Where a boat's floor rises toward the bow at 21.5°, each of two folding berths needs a short leg under its inner rail (60 a year). The rail is level, 40 mm wide, with its underside 152 mm above the point of the floor where the leg stands; a floor frame lies under that point. A bought rubber foot for 40 mm square tube, with a 6 mm sole, goes between leg and floor. The leg is welded to the rail and swings up with it. Someone sitting down at the berth's end can put 1,000 N on it. The berth's end brackets hold it lengthwise. The cabin is damp.

An upright leg would meet the slope on one edge of its rubber foot and creep downhill. I stand the leg square on the slope instead, so the floor pushes straight along it: 1,000 N / cos 21.5° = 1,075 N. The remaining 394 N lengthwise goes to the berth's brackets.

The foot and the rail both suit 40 mm square tube, so I saw the leg from that, 3 mm thick, in 6061-T6. Its 440 mm² or so sees under 3 MPa; the wall is there for the weld and for knocks.

The lower end is cut square for the foot. The upper end is cut at 21.5° to lie flat under the level rail. Its fore and aft walls meet the rail closely; along its two sides the rail's 4 mm corner radius leaves a groove, up to 4 mm open at the outside, which the weld must fill. Along its middle the leg measures 152 / cos 21.5° less the 6 mm sole, about 158 mm.

The part in OpenSCAD (millimetres):

```openscad
// Bow leg, lying along X: its foot end is at the origin, and Z points up the slope, toward the bow.

$fn = 96;

BOTTOM_T = 4;
FLOOR_T = 1.5;
VEE_H = 30;
BOW_RAKE = 21.5;
Z_BOTTOM = VEE_H;
RIB_H = 60;
RIB_PITCH = 400;
MATTRESS_T = 80;
RAIL = 40;
RAIL_T = 3;
BERTH_AXIS = [3760, 855, 510];
FERRULE_SOLE = 6;
Z_LEG_TOP = BERTH_AXIS[2] - MATTRESS_T - RAIL;
Z_BOW_LEG_SOLE = Z_BOTTOM + (BOTTOM_T + RIB_H + FLOOR_T) * cos(BOW_RAKE) + RIB_PITCH * sin(BOW_RAKE);
BOW_LEG_L = (Z_LEG_TOP - Z_BOW_LEG_SOLE) / cos(BOW_RAKE) - FERRULE_SOLE;

module rounded_square(size, r) {
    offset(r = r) square(size - 2 * r, center = true);
}

module profile(size, wall, r) {
    difference() {
        rounded_square(size, r);
        rounded_square(size - 2 * wall, r - wall);
    }
}

// Everything beyond a raked plane that crosses the X axis at the given length.
module end_cut(length, bevel) {
    rotate([90, 0, 0])
        linear_extrude(2 * RAIL, center = true)
            polygon([
                [length + RAIL * tan(bevel), -RAIL],
                [length + 2 * RAIL, -RAIL],
                [length + 2 * RAIL, RAIL],
                [length - RAIL * tan(bevel), RAIL]
            ]);
}

difference() {
    rotate([90, 0, 90])
        linear_extrude(BOW_LEG_L + RAIL)
            profile(RAIL, RAIL_T, RAIL_T + 1);
    end_cut(BOW_LEG_L, BOW_RAKE);
}
```
